This body carries the gear and motor of one robot axis and joins two arm links. Its datum is where joint axis z crosses branch axis x.

From the front, z −51.5, come a Ø79.96 carrier reaching z −10.2 and a Ø70 gear ring from −12.7 to −5.2. Twelve M3 screws on Ø62 and two Ø4 pins hold them from the motor side. A 32 × 7 rotor bearing starts at z −3.7 and a Ø70 stator, 14 long, at 9.3, with windings from 4.3 to 28.3 and a Ø3 key at its edge. An end shield seats at 30.3 with six M2.5 screws on Ø77.4. A Ø90 cap meets the body on a plane through z 30, rising 21° toward the branch. At x 61 a Ø77.96 spigot enters 13 mm, with twelve radial M4 screws under a 2.4 mm rubber band on a Ø87.2 seat, and a Ø3 dowel at z −35. A 22 mm wide cable plug must pass from there to behind the motor. Torque reaches 157 N m, where the brake slips at the top of its setting; 1,000 a year.

At 1,000 a year a gravity die casting in A356 pays, with the fits bored from three sides. The heart is an 8.5 mm web between gear and motor. The gear ring lies against its front, and the rotor bearing sits in its middle.

The M3 heads sink 3.1 mm into Ø6 counterbores, which leaves 5.4 mm of web under them. In front, a 5 mm wall surrounds the Ø80 carrier bore. Behind, a sleeve with 1.5° of draft goes on under the cap and holds the stator, which rests on a 0.8 mm ledge.

The branch ends in a Ø78 socket, 13 deep, with 4.6 mm of wall under the band for the countersunk screws. Below its floor a Ø62 pocket lets the cable turn, and a 27 × 10 mm window passes the plug with 5 mm to spare in width. The bearing and gear bores are cut from opposite sides, so the second set-up must pick up the first.

The model, in CadQuery:

```python
"""Shoulder housing."""

import math
import cadquery as cq

RIM_SLOPE = 21  # the caps are cut off at this angle
SLEEVE_DRAFT = 1.5
BRANCH_STEP = 0.4  # a branch is this much slimmer than its barrel
CROTCH = 1.2  # blend between barrel and branch
BAND_THICK = 1.4  # the band's seat lies this far under the barrel's radius, so 1 deep in the slimmer branch
SLIP = 0.04  # play of spigots and pilots, on the diameter
PILOT = 0.01  # play of the seats that centre the gear, on the diameter; circular spline and cup each have one, so they run true within 0.02
SINK = 0.3  # radial screw heads lie this far under the band's seat
COIL_GAP = 1  # air round the end windings
STATOR_LEDGE = 0.8
STATOR_KEY, STATOR_KEY_OUT, STATOR_KEY_PLAY = (3, 10), 0.1, 0.05  # a round key, its axis so far outside the stator
WEB_RELIEF = 0.5  # frees the rim of the flexspline
LIP = 1  # shoulder behind a rotor bearing
DOWEL_PLAY = 0.2  # a dowel is tight in the spigot and only clocks the socket
SPLINE_BORE, SPLINE_SINK = 6, 3.1  # counterbores in the housing's web, as wide as the stator's seat lets the drill pass
SPLINE_PILOT = 2.5  # so deep the circular spline sits in the carrier
SPLINE_PINS = 2  # through web and circular spline into the carrier
DOWEL_ROOM = 0.8  # under a dowel's or pin's end
SHIELD_SCREWS = 6
PITCH = {2: 0.4, 2.5: 0.45, 3: 0.5, 4: 0.7, 5: 0.8, 6: 1, 8: 0.5}
CLEAR = {2: 2.4, 2.5: 2.9, 3: 3.4, 4: 4.5, 5: 5.5, 6: 6.6}
SUNK_HEAD = 2.24  # ISO 10642, times the thread

# rotor bearing and shield
bearing_d = 32
shield_thick = 5
screw = 2.5  # shield, standoffs, board and cap
shield_screw = 10

# The frame: z along the axis from the output to the cap, x along the branch.
# outside
radius = 45
front = 51.5
rear = 64
branch = 61
band = 13
rim = 30
cap_wall = 2
# socket and spigot under the band
socket = 78
hollow = 62
radial_count, radial_thread = 12, 4
dowel = (3, 8)  # diameter, length
pocket = 44.5  # floor of the cable pocket, from the axis
window = (10, 27, 3.2)  # height, width, corner; the harness goes through it with its plug on
# output bearing
carrier = 80
roller_width = 10
ring_thick = 5
disc_thick = 2.5
# strain wave set
gear = 20
spline_d, spline_width, spline_circle, spline_screws = 70, 7.5, 62, 12
spline_pin = 4
cup_length = 21.3
# frameless motor
web = 8.5
motor_d, motor_stack, motor_length = 70, 14, 24

z_spline = ring_thick - front + roller_width + disc_thick + cup_length
z_web = z_spline + spline_width
z_front_bearing = z_web + WEB_RELIEF + LIP
z_floor = z_web + web
z_stack = z_floor + COIL_GAP + (motor_length - motor_stack) / 2
z_shield = z_floor + COIL_GAP + motor_length + 2 * COIL_GAP
z_window = z_stack + motor_stack + 0.5 + window[0] / 2
z_top = rim + radius * math.tan(math.radians(RIM_SLOPE))
cup_room = round(2.54 * gear / 2 + 1, 1)
sleeve = radius - cap_wall - 0.4
seat = radius - BAND_THICK
shield_circle = round((motor_d / 2 + sleeve) / 2 - 0.1, 1)
dowel_radius = (socket + hollow) / 4
window_floor = motor_d / 2 - 3


def tan(degrees):
    return math.tan(math.radians(degrees))


def polar(radius, degrees):
    return radius * math.cos(math.radians(degrees)), radius * math.sin(math.radians(degrees))


def turned(corners):
    """A round piece about z from half its section, given as (radius, z)."""
    return cq.Workplane("XZ").polyline(corners).close().revolve(360, (0, 0, 0), (0, 1, 0))


def stepped(bores, mouth):
    """The room that stepped bores leave."""
    corners, inward = [(0, mouth)], math.copysign(1, bores[0][1] - mouth)
    for r, floor, lead in bores:
        corners += [(r + lead, mouth), (r, mouth + inward * lead)] if lead else [(r, mouth)]
        corners.append((r, floor))
        mouth = floor
    return turned([*corners, (0, mouth)])


def drilled(at, along, d, depth, thread=0, thread_depth=0, countersink=0):
    """A hole from its mouth along a direction. Threads are drawn at their major diameter."""
    r = d / 2
    wide = max(r, thread / 2)
    mouth = max(wide, countersink / 2)
    edge = [(0, -0.5), (mouth, -0.5)]
    if countersink:
        edge += [(mouth, 0), (wide, mouth - wide)]
    if thread:
        edge += [(wide, thread_depth), (r, thread_depth)]
    edge += [(r, depth), (0, depth + 0.6 * r)]
    return turned(edge).val().moved(cq.Location(cq.Plane(origin=at, normal=along)))


# Barrel and branch up to the slanted rim, and the sleeve that carries the motor on under the cap.
barrel = (
    cq.Workplane("XY", origin=(0, 0, -front))
    .cylinder(front + rear, radius, centered=(True, True, False))
    .rotate((0, 0, 0), (0, 0, 1), 180)
)
housing = (
    barrel.union(cq.Workplane("YZ").circle(radius - BRANCH_STEP).extrude(branch))
    .edges()
    .filter(lambda e: e.geomType() == "BSPLINE")
    .fillet(CROTCH)
)
above_rim = (
    cq.Workplane(cq.Plane(origin=(0, 0, rim), xDir=(0, 1, 0), normal=(-tan(RIM_SLOPE), 0, 1)))
    .rect(4 * radius, 4 * radius)
    .extrude(2 * radius)
)
low = 2 * rim - z_top - 1
housing = housing.cut(above_rim).union(
    turned([(0, low), (sleeve, low), (sleeve - (z_shield - low) * tan(SLEEVE_DRAFT), z_shield), (0, z_shield)])
)

# From the front face inward: radius, floor, lead-in.
gear_bores = [
    (carrier / 2, z_spline + SPLINE_PILOT + 0.5, 0.8),
    ((spline_d + PILOT) / 2, z_web, 0.3),
    (cup_room, z_web + WEB_RELIEF, 0),
]
# From the rim inward: radius, floor, lead-in.
motor_bores = [
    (sleeve, z_shield, 0),
    ((motor_d + SLIP) / 2, z_stack, 0.3),
    (motor_d / 2 - STATOR_LEDGE, z_floor, 0),
    (bearing_d / 2, z_front_bearing, 0.3),
    (bearing_d / 2 - 1.3, z_web, 0),
]
housing = housing.cut(stepped(gear_bores, -front)).cut(stepped(motor_bores, z_top + 1))

# screws and pins of the circular spline, through the web
web_floor = cq.Workplane("XY", origin=(0, 0, z_floor))
housing = (
    housing.copyWorkplane(web_floor)
    .polarArray(spline_circle / 2, 180 / spline_screws, 360, spline_screws)
    .cboreHole(CLEAR[3], SPLINE_BORE, SPLINE_SINK, web + 0.5)
    .copyWorkplane(web_floor)
    .polarArray(spline_circle / 2, 0, 360, SPLINE_PINS)
    .hole(spline_pin, web + 0.5)
)

# The socket's bore with its lead-in, and the band's seat round it.
r = socket / 2
socket_bore = (
    cq.Workplane("XZ", origin=(branch, 0, 0))
    .polyline([(-band, 0), (-band, r), (-0.4, r), (0, r + 0.4), (1, r + 0.4), (1, 0)])
    .close()
    .revolve(360, (0, 0, 0), (1, 0, 0))
)
band_seat = (
    cq.Workplane("YZ", origin=(branch - band, 0, 0))
    .circle(radius + 1)
    .circle(seat)
    .extrude(band + 1)
)
housing = housing.cut(socket_bore).cut(band_seat)

# the harness turns here
housing = housing.cut(cq.Workplane("YZ", origin=(pocket, 0, 0)).circle(hollow / 2).extrude(band))
# and passes behind the stator
high, wide, corner = window
housing = housing.cut(
    cq.Workplane("YZ", origin=(window_floor, 0, 0))
    .center(0, z_window)
    .rect(wide, high)
    .extrude(branch - band + 1 - window_floor)
    .edges("|X")
    .fillet(corner)
)

holes = []
thread_depth = shield_screw - shield_thick + 1
for k in range(SHIELD_SCREWS):
    holes.append(
        drilled(
            (*polar(shield_circle, 30 + 360 * k / SHIELD_SCREWS), z_shield),
            (0, 0, -1),
            round(screw - PITCH[screw], 2),
            thread_depth + 3 * PITCH[screw],
            thread=screw,
            thread_depth=thread_depth,
        )
    )
for k in range(radial_count):
    a = (k + 0.5) * 360 / radial_count
    holes.append(
        drilled(
            (branch - band / 2, *polar(seat, a)),
            (0, *polar(-1, a)),
            CLEAR[radial_thread],
            seat - socket / 2 + 1,
            countersink=round(SUNK_HEAD * radial_thread + 2 * SINK, 2),
        )
    )
holes.append(
    drilled((branch - band, 0, -dowel_radius), (-1, 0, 0), dowel[0] + DOWEL_PLAY, dowel[1] / 2 + DOWEL_ROOM)
)
z_key = z_stack + motor_stack - STATOR_KEY[1] - 0.1  # the key's lower end
holes.append(
    drilled(
        (-motor_d / 2 - STATOR_KEY_OUT, 0, z_shield),
        (0, 0, -1),
        STATOR_KEY[0] + STATOR_KEY_PLAY,
        z_shield - z_key,
    )
)

result = housing.cut(cq.Workplane("XY").newObject(holes))
```
